Metal strips, 68 ±0.3 mm wide and 2 mm thick, are dropped by hand into nests on a press bench. This part stops one end of a strip and guides both its edges there. Eight a bench, sixteen a year.

The datum is the middle of the stop face, at table level, with y toward the strip's middle. The table has 6 mm dowels, 9 mm proud, at x = ±41.5, y = −7, and M4 threads at x = ±39.5, y = 10 and 21. Another block begins at y = −14.

A bed 50 mm wide rises between the guides, starting 0.85 mm from the stop face. It lifts the strip's underside from 7 to 47 mm, where the strip must be at least 10 mm clear of the guides. Strips slide in and out all day, and their cut edges are sharp.

Sharp edges rubbing all day ask for a hard skin, so the part is milled from 6061-T6 and anodised black.

A wall 96 mm wide and 14 mm thick carries two lugs, 27 mm long. They stand 68.5 mm apart, which leaves the widest strip 0.2 mm. At 32 mm high, they end 15 mm below a raised strip. The top 9 mm flares by 3 mm on each side to catch a strip dropped slightly off.

A cutter cannot leave sharp inner corners, so 8 mm relief holes there make room for the strip's corners.

The M4 heads sit 10 mm deep in the lugs, where their counterbores would leave thin edges beside the flare. A 5 mm notch opens each one inward and removes them. The dowels slide into reamed holes and take the side loads, so a worn end can be replaced without setting it again.

CAD program (CadQuery, mm):

```python
"""Nest end."""

import cadquery as cq

CLEAR = {3: 3.4, 4: 4.5, 5: 5.5, 6: 6.6, 8: 9}
CBORE = {3: 6.5, 4: 8, 5: 10, 6: 11}
LEAD_IN = 0.4
DOWEL_SLIP = 0.05
SIDES = (-1, 1)
NEST_W = 68.5
NEST_H = 32
NEST_LEAD, NEST_LEAD_DEEP, NEST_LEAD_R = 3, 9, 3.5  # a strip slides down this lead-in up to a friction of 0.7
END_W, END_T, LUG_W, LUG_L, LUG_R, END_R, RELIEF_D, RELIEF_IN, END_CBORE = 96, 14, 90, 27, 4, 6.5, 8, 2, 10
END_SCREWS = [(s * 39.5, y) for s in SIDES for y in (10, 21)]  # from the inner face of the end
END_NOTCH = 5  # each counterbore opens into the lead-in by a notch, which leaves no knife edge
END_DOWELS = [(s * 41.5, -END_T / 2) for s in SIDES]
PLATE_DOWEL = 6

NEST_RELIEFS = [(s * (NEST_W / 2 - RELIEF_IN), RELIEF_IN) for s in SIDES]


def nest_end_blank():
    """An end wall with two guide lugs; the wall's inner face is y = 0."""
    nest = cq.Workplane("XY").center(0, LUG_L).rect(NEST_W, 2 * LUG_L).extrude(NEST_H)
    outside = (
        cq.Workplane("XY")
        .pushPoints([(s * (LUG_W / 2 + LUG_L), LUG_L) for s in SIDES])
        .rect(2 * LUG_L, 2 * LUG_L)
        .extrude(NEST_H)
        .edges("|Z")
        .fillet(END_R)
    )
    return (
        cq.Workplane("XY")
        .center(0, (LUG_L - END_T) / 2)
        .rect(END_W, LUG_L + END_T)
        .extrude(NEST_H)
        .cut(nest)
        .cut(outside)
        .edges("|Z and >Y")
        .filter(lambda e: abs(e.Center().x) < NEST_W / 2 + 1)
        .fillet(LUG_R)
    )


def lead_in_outline(wider):
    return (
        cq.Sketch()
        .rect(NEST_W + 2 * wider, 2 * (LUG_L + wider))
        .vertices()
        .fillet(NEST_LEAD_R + wider)
    )


def make_nest_end():
    top = cq.Workplane("XY", origin=(0, 0, NEST_H))
    # lead-in for the work
    lead_in = (
        cq.Workplane("XY", origin=(0, LUG_L, NEST_H - NEST_LEAD_DEEP))
        .placeSketch(
            lead_in_outline(0),
            lead_in_outline(NEST_LEAD).moved(cq.Location(cq.Vector(0, 0, NEST_LEAD_DEEP))),
        )
        .loft(ruled=True, combine=False)
    )
    end = (
        nest_end_blank()
        .copyWorkplane(top)
        .pushPoints(NEST_RELIEFS)
        .hole(RELIEF_D)
        .cut(lead_in)
        .copyWorkplane(top)
        .pushPoints(END_SCREWS)
        .cboreHole(CLEAR[4], CBORE[4], END_CBORE)
    )
    for x, y in END_SCREWS[2:]:
        end = end.cut(cq.Workplane("XY", origin=(0, y, NEST_H)).box(2 * x, END_NOTCH, 2 * END_CBORE))
    # H7 dowel holes with a lead-in, from below
    dowel = PLATE_DOWEL + DOWEL_SLIP
    return (
        end.copyWorkplane(cq.Workplane("YX"))
        .pushPoints([(y, x) for x, y in END_DOWELS])
        .cskHole(dowel, dowel + 2 * LEAD_IN, 90)
    )


result = make_nest_end()
```
